We are looking for the link between a thin steel rotor cup and its shaft, in a fan motor built 30,000 times a year.

z = 0 is the front face of the cup's floor, and z runs rearward.
- Cup: floor 1.5 mm thick with a 9 mm hole. The joint must be permanent, square, and pass 0.084 N·m at starting.
- Shaft: 4.99 mm h6, pressed in, and it must run true to the cup.
- Spring: 8.2 mm outside, 6.8 mm inside, pushing with 8 N. It needs a seat at z = 9.5 and must stay centred.
- Front bearing: its face is at z = 15, and its inner ring is 8.5 mm outside. The rotor may move no more than 0.5 mm toward it in a jolt, yet must not touch it when running.
- In front of the cup, 1 mm is free; then plastic is moulded over.

Riveting needs a ductile metal and a true bore needs turning, so the bush is turned from brass C260. Bore and seat are cut in one chucking and run true to each other.

An 8.96 mm spigot enters the cup's hole and a 13.5 mm flange, 2 mm thick, squares the cup against it. The front edge is then riveted over to 10.6 mm. It stands 0.75 mm proud, within the free millimetre, and swells to fill the hole.

The bore is 4.96 mm H7, which makes the shaft 0.010 to 0.030 mm tight over a length of 14.6 mm.

Behind the flange the body keeps its 8.96 mm up to z = 9.5, where its end seats the spring. From there a 6.4 mm nose runs on inside the spring and centres it with 0.2 mm of play all round. The nose ends at z = 14.6. It clears the bearing by 0.4 mm and in a jolt lands on the inner ring, which turns with it.

The model, in FreeCAD:

```python
"""Rotor bush. Riveted into the cup and pressed on the shaft; it seats the spring, and its nose stops a jolted rotor on the front bearing."""

import FreeCAD as App
import Part
from FreeCAD import Vector

WALL = 2
BEARING_BORE = 5
SHAFT_D = BEARING_BORE - 0.01
TUBE_Z = 23.5
CUP_SHEET = 1.5
CUP_HOLE = 9
BUSH_D, BUSH_BORE, BUSH_FLANGE_D, BUSH_FLANGE, BUSH_NOSE_D = CUP_HOLE - 0.04, SHAFT_D - 0.03, 13.5, 2, 6.4
RIVET_D, RIVET_BORE, RIVET = 10.6, 7, 0.75
HUB_Z = 6.5
SPRING_LENGTH = 5.5
END_PLAY = 0.4
CUP_Z = HUB_Z + WALL
SPRING_Z = TUBE_Z - SPRING_LENGTH
rivet_d = RIVET_D
rivet = RIVET

bush = Part.makeCylinder(BUSH_D / 2, SPRING_Z - CUP_Z).multiFuse([
    Part.makeCylinder(BUSH_NOSE_D / 2, TUBE_Z - END_PLAY - CUP_Z),
    Part.makeCylinder(min(rivet_d, CUP_HOLE) / 2, CUP_SHEET),  # riveting swells it to fill the hole
    Part.makeCylinder(BUSH_FLANGE_D / 2, BUSH_FLANGE, Vector(0, 0, CUP_SHEET)),
])
bush = bush.cut(Part.makeCylinder(BUSH_BORE / 2, TUBE_Z, Vector(0, 0, -1)))
rivet_ring = Part.makeCylinder(rivet_d / 2, rivet, Vector(0, 0, -rivet)).cut(
    Part.makeCylinder(RIVET_BORE / 2, rivet, Vector(0, 0, -rivet))
)
bush = bush.fuse(rivet_ring).removeSplitter()

result = bush
Part.show(result)
```
